Both arms of the robot hang on a mount, and this plate joins that mount to the lift's carriage. Arms and payload load it with 250 N downward and 120 N m tipping forward.

Datum: centre line, and top of the chest's floor, on which the plate stands.

- Front: arm mount, a 12 mm angle with its ridge 191 up and legs falling at 45°. M6 threads at 8.5 out/173.9 up, 39.6/142.8 and 82.0/100.4, both sides. Neck shelf: M4, 12 out, 238 up.
- Rear: two 8 mm bars, 79 out, from 37 to 201 up; M5 threads at 48, 72, 150 and 195.
- Chest's back shell: screws at 95 out/18 up and 45/245; also into the plate's side edges at 45 and 155 up.
- Floor: M4 from below, 60 out.

Two cable bundles pass through at 90 up, along the bars' inner sides, and the lift's own cable about 50 up, beside the right-hand bar. Room: 220 wide, 262 high. 100 a year.

The neighbours in front and behind share the same area, so a flat plate does the job: 6061, 8 mm thick, 208 wide and 256 high, laser-cut, then drilled and tapped in a jig.

The edges settle the thickness. Floor and shell are screwed into them with M4, and 8 mm leaves 2 mm of metal on each side of the thread.

The tipping moment passes into the bars over the 147 mm between their lowest and highest screws: 120 N m / 0.147 m = 816 N, or about 410 N for each bar.

The six M6 screws to the arm mount go in from the rear and are countersunk. The outer two lie under the bars, where a raised head would keep the bars off the plate.

A gabled opening, 151 mm wide at most, lets the cables through. Its sloping top stays just below the mount's legs, so these keep their full bearing. The threads are masked for anodising.

CAD program (CadQuery, mm):

```python
"""Back plate."""

import math
import cadquery as cq

PITCH = {2: 0.4, 2.5: 0.45, 3: 0.5, 4: 0.7, 5: 0.8, 6: 1, 8: 1.25}
CLEAR = {2: 2.4, 2.5: 2.9, 3: 3.4, 4: 4.5, 5: 5.5, 6: 6.6, 8: 9}
SUNK_HEAD = 2.24  # ISO 10642, in diameters
FOOT_TO_J2 = 240.5
J2_X, J2_Z = 231, 300
EAR_X = 79
EAR_FRONT_ZS = (48, 72, 150, 195)
BACK_PLATE_Y = -178
BACK_PLATE_T = 8
MOUNT_T = 12
MOUNT_SCREWS = (18, 62, 122)
SHELL_SCREWS = ((95, 18), (-95, 18), (45, 245), (-45, 245))
SHELF_SCREWS = ((12, 238), (-12, 238))
BACK_PLATE_HALF, CHEST_SIDE_SCREWS = 104, [(BACK_PLATE_Y - BACK_PLATE_T / 2, z) for z in (45, 155)]
PLATE_FEET = ((60, -182), (-60, -182))
UP = (0, 0, 1)
REAR = (0, 1, 0)
SIDES = (1, -1)


def mirrored(points):
    """The points, and then their images across x = 0 in reverse order."""
    return [*points, *((-p[0], *p[1:]) for p in reversed(points) if p[0])]


def prism(points):
    """A body of the plate's thickness through corners (x, z) or (x, z, radius)."""
    body = (
        cq.Workplane("XZ", origin=(0, BACK_PLATE_Y, 0))
        .polyline([p[:2] for p in points])
        .close()
        .extrude(BACK_PLATE_T)
    )
    for x, z, radius in (p for p in points if len(p) > 2):
        corner = (x, BACK_PLATE_Y - BACK_PLATE_T / 2, z)
        body = body.edges(cq.selectors.NearestToPointSelector(corner)).fillet(radius)
    return body


def tapped(at, along, d, length):
    """The tool for a blind tapped hole from a point on a face."""
    r, core = d / 2, (d - PITCH[d]) / 2
    depth = length + 3 * PITCH[d]
    tool = (
        cq.Workplane("XZ")
        .polyline([(0, 0), (r, 0), (r, length), (core, length), (core, depth), (0, depth + 0.6 * core)])
        .close()
        .revolve(360, (0, 0, 0), (0, 1, 0))
    )
    return cq.Workplane(obj=tool.val().moved(cq.Plane(origin=at, normal=along).location))


BACK_FACE = BACK_PLATE_Y - BACK_PLATE_T


def on_mount(s, run, under=0):
    """(x, z) on the arm mount, so far down a leg from the ridge and so far under its face."""
    ridge = J2_X + J2_Z - FOOT_TO_J2 * math.sqrt(2)
    return s * (run - under) * math.sqrt(0.5), ridge - (run + under) * math.sqrt(0.5)


def mount_screws():
    return [on_mount(s, run, MOUNT_T / 2) for s in SIDES for run in MOUNT_SCREWS]


front = cq.Workplane(cq.Plane(origin=(0, BACK_PLATE_Y, 0), xDir=(-1, 0, 0), normal=REAR))
back = cq.Workplane("XZ", origin=(0, BACK_FACE, 0))

plate = prism(mirrored([(BACK_PLATE_HALF, 0, 3), (BACK_PLATE_HALF, 215, 10), (60, 256, 6)]))
plate = plate.cut(prism(mirrored([(73, 40, 6), (73, 77), (75.5, 82, 4), (75.5, 98, 6), (0, 168, 10)])))

plate = (
    plate.copyWorkplane(front)
    .pushPoints(mount_screws())
    .cskHole(CLEAR[6], SUNK_HEAD * 6, 90)
    .copyWorkplane(back)
    .pushPoints([(s * EAR_X, z) for s in SIDES for z in EAR_FRONT_ZS])
    .hole(CLEAR[5])
    .copyWorkplane(back)
    .pushPoints([*SHELL_SCREWS, *SHELF_SCREWS])
    .hole(4)
)

for x, y in PLATE_FEET:
    plate = plate.cut(tapped((x, y, 0), UP, 4, 9))
for s in SIDES:
    for y, z in CHEST_SIDE_SCREWS:
        plate = plate.cut(tapped((s * BACK_PLATE_HALF, y, z), (-s, 0, 0), 4, 9))

result = plate
```
